Make the tool that presses one seed hollow into the moist substrate of a tray cell.

- The cell is at least 20 mm wide at its top, and the next one is 26 mm away.
- Hollows are up to 15 mm deep, with sloping sides, so that a dropped seed of up to 4 mm rolls to the middle.
- The tool hangs under a flat bar. An M5 screw comes down through the bar and reaches 6 mm below it.
- Other screw heads stand 4.8 mm below the bar and must not touch the tray at full depth.
- Pressing force is 22 N, on every row, up to 9,000 times an hour.
- Substrate should not cling, and the tool must not rust.
- Yearly need: 1,200.

Depth and screw heads together take 15 + 4.8 = 19.8 mm. The length is 20 mm, so the heads stay 0.2 mm above the tray.

The top 6 mm is a plain collar, 16 mm in diameter. Below it the cone narrows to 6 mm, and a small chamfer ends it in a 4 mm flat. The sides slope at 21° from the axis, so a seed slides down toward a floor no wider than the largest seed. At 15 mm depth the hollow is 16 mm wide, which leaves 2 mm to the wall of a 20 mm cell.

It is turned from 6061 bar: tapped and parted off, then tapered from the other end. The M5 thread is 10 mm deep, more than the 6 mm of screw that arrives, so the screw can't bottom before the cone is tight. Anodising gives a hard surface that doesn't rust. Whether substrate clings to it is to be tested.

The model, in CadQuery:

```python
"""Dibbler cone, drawn upside down: z = 0 is the face against the bar, and the tip points up."""

import cadquery as cq

CONE_D, CONE_TIP, CONE_LENGTH, CONE_COLLAR = 16, 6, 20, 6
PITCH = 0.8
TAP_DRILL = 4.2
POINT = 0.3  # length of a drill's point, in diameters


def tapped(size, depth):
    """A thread of that depth, drilled two pitches deeper."""
    drill_depth = depth + 2 * PITCH
    return [
        (0, 0),
        (size / 2, 0),
        (size / 2, depth),
        (TAP_DRILL / 2, depth),
        (TAP_DRILL / 2, drill_depth),
        (0, drill_depth + POINT * TAP_DRILL),
    ]


def revolved(half_section):
    """A round piece, from its half section revolved about z."""
    return cq.Workplane("XZ").polyline(half_section).close().revolve(360, (0, 0, 0), (0, 1, 0))


CONE_OUTSIDE = [
    (0, 0),
    (CONE_D / 2 - 0.5, 0),
    (CONE_D / 2, 0.5),
    (CONE_D / 2, CONE_COLLAR),
    (CONE_TIP / 2, CONE_LENGTH - 1),
    (CONE_TIP / 2 - 1, CONE_LENGTH),
    (0, CONE_LENGTH),
]
CONE_THREAD = tapped(5, 10)

result = revolved(CONE_OUTSIDE).cut(revolved(CONE_THREAD))
```
